Two windings of a small 100 V capacitor motor pass close to each other outside the iron, and a barrier must keep their wires apart at each end. The inner winding's end turns reach out to a radius of 26.7 mm and the outer winding's begin at 27.0 mm; both stand from 4.5 to 13.5 mm beyond the stack. The barrier goes in after the outer winding and before the inner one, is then dipped in varnish and baked, and lives at up to 120 °C; 12,000 are needed a year.

Only 0.3 mm is free between the windings, so the barrier is a film: polyester, 0.25 mm thick, which bears the heat and the varnish.

It is a plain strip, 9 mm wide, the full height over which the end turns face each other. Cut flat on a steel-rule die, it is about 167 mm long and is laid round by hand against the outer winding. An open strip suits this order of work, since it can be curled smaller, passed in and let spring out.

It covers 357°. The 3° left over is a gap of 1.4 mm, which keeps the ends from overlapping; two layers would be 0.5 mm thick and wouldn't fit. The gap belongs between two coils of the outer winding, where no wires face each other. Varnish then holds the strip.

CAD program (FreeCAD, mm):

```python
"""Phase paper, curled as it lies round the motor's axis (z). Its edge toward the stack is at z = 0, 4.5 mm beyond the stack's end."""

import FreeCAD as App
import Part
from FreeCAD import Vector

LINER_T = 0.25
END_TURN_START = 4.5
END_TURN_END = 13.5
END_TURN_W = 4.4
AUXILIARY_TURN_R = 24.5
PAPER_R, PAPER_ARC, PAPER_W = AUXILIARY_TURN_R + END_TURN_W / 2, 357, END_TURN_END - END_TURN_START  # between the phases' end turns


def ring_section(inner_d, outer_d, length):
    """Half a plain ring."""
    return Part.Face(Part.makePolygon([
        Vector(inner_d / 2, 0, 0),
        Vector(inner_d / 2, 0, length),
        Vector(outer_d / 2, 0, length),
        Vector(outer_d / 2, 0, 0),
        Vector(inner_d / 2, 0, 0),
    ]))


half = ring_section(2 * PAPER_R, 2 * (PAPER_R + LINER_T), PAPER_W)
paper = half.revolve(Vector(0, 0, 0), Vector(0, 0, 1), PAPER_ARC)

result = paper
Part.show(result)
```
